Background: at the stern of a 77 kg robot a tube runs across the deck. It carries a mast and helps to hold the rear lifting grips. One leg stands at each side of the hull. Coordinates are x aft and z up, from the robot's datum.

Requirements:
- Bolt flat to the side of the rear panel, which stands on the deck, with M8 screws at (313, 239) and (338, 239).
- Hold the 25 mm tube at (346, 290). It passes through and must not turn; a 6.1 mm hole in its top lies in the leg's middle plane.
- Clamp a grip arm against the inner face with an M8 screw at (344, 263), driven from outside into the arm's thread.
- Carry 430 N upward from a grip at (432, 302).
- Stay above z = 224, where the track runs.
- Stand rain and knocks, with no sharp edges for hands.
- 80 a year.

The grip pulls 106 mm behind the middle of the two panel screws, so they take 430 × 0.106 = 46 N m as a couple of about 1.8 kN over their 25 mm spacing. M8 screws carry that easily.

The outline is simply a band drawn round three circles: 10 mm radius at each panel screw and 20 mm round the tube. That leaves 7.4 mm of metal outside the bore. At the tube's own 25 mm the bore would leave no play for the tube to slide through both legs, so I make it 25.12 mm, with limits of 25.1 and 25.2 mm. The lower edge lies at z = 229, 5 mm above the track.

I mill it from 6061 plate, 14 mm thick. At the hole for the grip arm, the narrow place under load, the section is about 45 mm wide, of which the 9 mm hole leaves 36 mm, and sees some 12 MPa from this moment.

An M6 thread from the top edge takes a set screw that enters the tube's hole and keys it. Both faces have 1.5 mm chamfers for the hands. Apart from the bore's lead-in, the leg is symmetrical about its middle plane, so one piece fits either side.

The model, in FreeCAD:

```python
"""Crossbar leg, drawn flat: x is the robot's x, y is the robot's z, and z runs across the robot from the leg's middle plane."""

import math
import FreeCAD as App
import Part
from FreeCAD import Vector

CLEAR = {2.5: 2.9, 3: 3.4, 4: 4.5, 5: 5.5, 6: 6.6, 8: 9, 10: 11}
LEAD_IN = 0.5
EASY = 0.12  # play of the tube in its bore, which is held between 25.1 and 25.2
BRACKET_THICK = 14
LEG_SCREWS = [(313, 239), (338, 239)]
ARM_SCREW = (344, 263)
CROSSBAR = (346, 290)
CROSSBAR_D = 25
Y, Z = Vector(0, 1, 0), Vector(0, 0, 1)


def polar(r, angle, centre=(0, 0)):
    return centre[0] + r * math.cos(math.radians(angle)), centre[1] + r * math.sin(math.radians(angle))


def heading(a, b):
    return math.degrees(math.atan2(b[1] - a[1], b[0] - a[0]))


def on_z(z, points):
    return [Vector(a, b, z) for a, b in points]


def wraps(wheels):
    """Centre, radius, and the angles at which a belt meets and leaves each of its (centre, radius) wheels, anticlockwise."""
    leaves = [heading(a, b) - math.degrees(math.acos((r - s) / math.dist(a, b))) for (a, r), (b, s) in zip(wheels, [*wheels[1:], wheels[0]])]
    return [(centre, r, meets, meets + (leaves - meets) % 360) for (centre, r), meets, leaves in zip(wheels, [leaves[-1], *leaves], leaves)]


def belted(wheels, z):
    """The outline of arcs and tangents round some circles, as a face at level z."""
    arcs = [on_z(z, [polar(r, angle, centre) for angle in (a, (a + b) / 2, b)]) for centre, r, a, b in wraps(wheels)]
    edges = []
    for arc, following in zip(arcs, [*arcs[1:], arcs[0]]):
        edges.append(Part.Arc(*arc).toShape())
        edges.append(Part.LineSegment(arc[-1], following[0]).toShape())
    return Part.Face(Part.Wire(edges))


def drill(mouths, way, d, depth):
    return [Part.makeCylinder(d / 2, depth, mouth, way) for mouth in mouths]


def seat(mouths, way, d, depth):
    """A bore with a lead-in."""
    return drill(mouths, way, d, depth) + [Part.makeCone(d / 2 + LEAD_IN, d / 2, LEAD_IN, mouth, way) for mouth in mouths]


def rim(shape, z):
    """The edges that lie at level z."""
    return [e for e in shape.Edges if all(abs(v.Z - z) < 1e-4 for v in e.Vertexes)]


x, z = CROSSBAR
leg = belted([*((at, 10) for at in LEG_SCREWS), (CROSSBAR, 20)], -BRACKET_THICK / 2).extrude(Z * BRACKET_THICK)
leg = leg.makeChamfer(1.5, rim(leg, -BRACKET_THICK / 2) + rim(leg, BRACKET_THICK / 2))
cutters = seat(on_z(BRACKET_THICK / 2, [CROSSBAR]), -Z, CROSSBAR_D + EASY, BRACKET_THICK)
cutters += drill(on_z(BRACKET_THICK / 2, [*LEG_SCREWS, ARM_SCREW]), -Z, CLEAR[8], BRACKET_THICK)
cutters += drill([Vector(x, z + 20, 0)], -Y, 6, 12)
for cutter in cutters:
    leg = leg.cut(cutter)

result = leg
Part.show(result)
```
